A lever's tail rocks in a slotted hub, and a small sprung part in the slot's floor has to push it back to its leaning position. Design that part.

All distances are from the slot's floor. The guiding hole is Ø11, 15 mm deep and flat-bottomed, with its axis 12 mm above the tail's pivot. The pivot is 7.5 mm in front of the floor. Upright, the tail lies flat on the floor and covers the hole. At rest it leans 14° away from the hole.

The compression spring is 8.8 mm in outer diameter and 20.4 mm long when free. It should be 15.9 mm long at rest, giving 76 N, and 13.4 mm with the tail upright, giving 119 N. The part must never strike the bottom of the hole. Expect 100,000 strokes in dry, dusty air. Yearly need: 100.

With the tail upright, the spring takes 13.4 mm of a 15 mm hole. Only 1.6 mm is left for a solid end, so the spring has to sit inside the part.

The plunger is therefore a cup, turned from heat-treated 42CrMo4 because its wall is just 0.8 mm and its end rubs on the tail. It is 10.8 mm across, with a 9.2 mm bore 12.9 mm deep for the spring.

The length of 14.5 mm leaves 0.5 mm behind it when the tail pushes it flush, so it never bottoms. At rest it stands 2.5 mm out of the floor.

The nose is a blunt cone, 1.2 mm high, with a 2 mm flat tip. Its slope is about 15°, slightly steeper than the 14° of the leaning tail. The tail thus meets the tip near the axis, and not the rim, which would tilt the plunger in its hole.

CAD program (OpenSCAD, mm):

```openscad
// Plunger. Its open end, which faces the bottom of the hole, lies on z = 0, and its nose points up.
//
// The slot's floor is at z = 14.5 with the tail upright, and at z = 12 at rest.

$fn = 96;

plunger_d = 10.8;
plunger_l = 14.5;
plunger_bore = 9.2;
plunger_bore_l = 12.9;
plunger_chamfer = 0.3;
plunger_tip_d = 2;  // the leaning tail meets the tip, not the rim
plunger_cone_h = 1.2;
eps = 0.01;

module plunger() {
    difference() {
        rotate_extrude()
            polygon([
                [0, 0],
                [plunger_d / 2 - plunger_chamfer, 0],
                [plunger_d / 2, plunger_chamfer],
                [plunger_d / 2, plunger_l - plunger_cone_h],
                [plunger_tip_d / 2, plunger_l],
                [0, plunger_l]
            ]);
        translate([0, 0, -eps])
            cylinder(d = plunger_bore, h = plunger_bore_l + eps);
    }
}

plunger();
```
